A spraying drone keeps its flight electronics on a removable lid over the opening in its centre frame. Design that lid; 400 are needed a year.

Datum: centre of the opening, x across, y to the rear.
- The opening is 124 mm across, in a flat 2 mm plate.
- Four M3 studs pass through at x = ±52, y = ±56. They also hold the hexagon standoffs, 6 mm across flats, that carry the canopy.
- On top sit three units with adhesive pads: 48 x 72 mm at the centre, 54 x 34 mm at y = -64 and 50 x 36 mm at y = +64 (x by y). Together they weigh 145 g.
- Leads of 2.5 mm leave the middle unit's two long sides and drop into the frame at x = ±46, between y = -25 and +31.
- Screw heads and a grommet leave an area of 140 x 190 mm free.
- The place is dry, but shakes with the rotors.

The lid has to bridge a 124 mm hole, carry three light boxes and let their leads through. A flat plate does all three, so I laser-cut it from 2 mm 6061-T6 and need no bends.

It measures 128 x 176 mm. The width laps the opening by 2 mm at each side, and the length gives the front and rear units their whole footprint, with at least 6 mm to spare. The corners have a radius of 16 mm.

Two slots, 76 x 16 mm, lie along the middle unit at x = ±46. Each takes all the leads of its side, and their round ends leave no sharp inside corner. They start 38 mm from the centreline, outside all three units, so every pad sticks to whole metal.

Four 3.4 mm holes pass the M3 studs. The standoffs clamp the lid on the frame, so it needs no screws of its own.

CAD program (CadQuery, mm):

```python
"""Lid plate."""

import cadquery as cq

CLEAR = {3: 3.4, 4: 4.5, 5: 5.5, 6: 6.6}  # clearance holes
PLATE_T = 2
INNER_POSTS = [(x, y) for x in (-52, 52) for y in (-56, 56)]
LID = (128, 176)
LID_SLOT_X, LID_SLOT = 46, (76, 16)

result = (
    cq.Workplane("XY")
    .rect(*LID)
    .extrude(PLATE_T)
    .edges("|Z")
    .fillet(16)
    .faces(">Z")
    .workplane(origin=(0, 0, PLATE_T))
    .pushPoints([(-LID_SLOT_X, 0), (LID_SLOT_X, 0)])
    .slot2D(*LID_SLOT, angle=90)
    .cutThruAll()
    .pushPoints(INNER_POSTS)
    .circle(CLEAR[3] / 2)
    .cutThruAll()
)
```
